- Half of the sliding weight on a pool cleaner. Two of these close round a strap and hold the ballast; one tool should make both.
- Datum: the weight's centre, on the joint between the halves; x along the strap.
- Ballast: two steel bars, 36 x 8 x 20 mm, centred at y = ±12.2, each reaching 10 mm into either half. They must not rattle loose.
- The strap, 15 x 4.4 mm, runs through along x on a bow of 600 mm radius. The weight must slide on it freely under 0.8 N.
- At the ends of its travel a tube's surface passes 30 mm from the centre, tilted by 12°.
- It runs 248 mm and hits a stop at each end.
- It must flood, since trapped air would cancel the ballast.
- Sun and chlorine. 100,000 a year.

Turned over, each half must fit the next. On one side I put two dowels, on the other two holes, and the weld's ridge runs along one side only. The second shell brings what the first lacks, so one injection mould serves for both.

Outside it is half an egg, 80 by 49 mm, with 2 mm walls. Smooth ends do not catch, and at 24.5 mm radius it passes the tube even when tilted.

Two cradle ribs hold each bar's long sides with 0.2 mm of play, and posts at its ends leave 0.3 to 0.4 mm. The strap's way is 15.6 by 5.4 mm. That leaves it free on the bow, where the weight rides on its two mouths.

Eleven holes of 1.6 mm along the crown let water in and air out. ASA suits the sun and welds well by ultrasound, which closes the halves for good.

The part in FreeCAD (millimetres):

```python
"""Weight shell."""

import FreeCAD as App
import Part
from FreeCAD import Vector
from math import pi, radians, tan

DRAFT, BORE_DRAFT = 1, 0.6
PLAY = 0.2  # a side, between mouldings
MELT_W, MELT_H = 0.6, 0.4  # the ridge that melts in an ultrasonic weld
STRAP_W = 15
STRAP_T = 4.4
EGG_L, EGG_D, EGG_WALL = 80, 49, 2
VENTS, VENT_PITCH, VENT_D = 11, 6, 1.6
BALLAST_L, BALLAST_T, BALLAST_H, BALLAST_Y = 36, 8, 20, 12.2
CRADLE_X, CRADLE_T, POST_D, DOWEL_D, DOWEL_H = 9, 1.4, 4.4, 2, 3
BOTH = (-1, 1)


def run(depth, angle=BORE_DRAFT):
    """What a draft gains over a depth."""
    return depth * tan(radians(angle))


def outline(points):
    """A closed wire through the points."""
    return Part.makePolygon(points + points[:1])


def pin(d, root, tip, draft=BORE_DRAFT, mouth=0):
    """A pin or a cored hole along Z, d across at its tip and wider toward its root, with a chamfered mouth there."""
    r, way = d / 2 + run(abs(tip - root), draft), 1 if tip > root else -1
    axis = Vector(0, 0, way)
    part = Part.makeCone(r, d / 2, abs(tip - root) - mouth, Vector(0, 0, root + way * mouth), axis)
    if mouth:
        part = part.fuse(Part.makeCone(r + mouth, r, mouth, Vector(0, 0, root), axis))
    return part


def egg(inset=0):
    """Half the dive weight, above its seam. X is along the strap."""
    a, b = EGG_L / 2 - inset, EGG_D / 2 - inset
    arc = Part.Ellipse(Vector(0, 0, 0), a, b).toShape(0, pi)
    axis = Part.makeLine(Vector(-a, 0, 0), Vector(a, 0, 0))
    return Part.Face(Part.Wire([arc, axis])).revolve(Vector(0, 0, 0), Vector(1, 0, 0), 180)


def egg_mouth(length):
    width, height = STRAP_W + 3 * PLAY, STRAP_T + 5 * PLAY
    return Part.makeBox(length, width, height, Vector(-length / 2, -width / 2, -height / 2))


POST_X = BALLAST_L / 2 + POST_D / 2 + 0.4


def egg_room():
    """The room in a shell, round the cradles and posts that hold the ballast."""
    inner, outer, high = BALLAST_Y - BALLAST_T / 2 - PLAY, BALLAST_Y + BALLAST_T / 2 + PLAY, BALLAST_H / 2 + PLAY

    notch = [(outer + 0.2, -1), (outer, high), (inner, high), (inner - 0.15, STRAP_T)]
    notch += [(-y, z) for y, z in notch[::-1]]
    ballast = Part.Face(outline([Vector(-EGG_L, y, z) for y, z in notch])).extrude(Vector(2 * EGG_L, 0, 0))

    section = [(-CRADLE_T / 2 + 0.1, 0), (CRADLE_T / 2 - 0.1, 0), (CRADLE_T / 2 + 0.2, EGG_D / 2), (-CRADLE_T / 2 - 0.2, EGG_D / 2)]
    holders = []
    for side in BOTH:
        profile = outline([Vector(side * CRADLE_X + x, -EGG_D / 2, z) for x, z in section])
        holders.append(Part.Face(profile).extrude(Vector(0, EGG_D, 0)).cut(ballast))

    post = pin(POST_D, EGG_D / 2, 0)
    holders += [post.translated(Vector(end * POST_X, side * BALLAST_Y, 0)) for end in BOTH for side in BOTH]
    return egg(EGG_WALL).cut(holders)


def dowel_holes():
    hole = pin(DOWEL_D, 0, 9, mouth=0.3)
    return [hole.translated(Vector(end * POST_X, -BALLAST_Y, 0)) for end in BOTH]


def dowels():
    dowel = pin(DOWEL_D - 0.1, 0, -DOWEL_H, DRAFT)
    return [dowel.translated(Vector(end * POST_X, BALLAST_Y, 0)) for end in BOTH]


def melt_ridge():
    """The weld's ridge along one side of a shell; the other shell, turned over, has the other side's."""
    ellipse = Part.Ellipse(Vector(0, 0, 0), (EGG_L - EGG_WALL) / 2, (EGG_D - EGG_WALL) / 2)
    edge = ellipse.toShape(radians(20), radians(160))
    start = edge.valueAt(edge.FirstParameter)
    down = Vector(0, 0, -1)
    across = edge.tangentAt(edge.FirstParameter).cross(down)
    section = [(-MELT_H / 2, -0.75 * MELT_W), (MELT_H, 0), (-MELT_H / 2, 0.75 * MELT_W)]
    profile = outline([start + down * x + across * y for x, y in section])
    return Part.Wire([edge]).makePipeShell([profile], True, False)


def make_weight_shell():
    part = egg().cut([egg_room(), egg_mouth(2 * EGG_L)] + dowel_holes())
    part = part.fuse(dowels() + [melt_ridge()])
    # the shell floods through these
    vents = [
        Part.makeCylinder(VENT_D / 2, EGG_D, Vector((i - (VENTS - 1) / 2) * VENT_PITCH, 0, 0))
        for i in range(VENTS)
    ]
    return part.cut(vents).removeSplitter()


result = make_weight_shell()
Part.show(result)
```
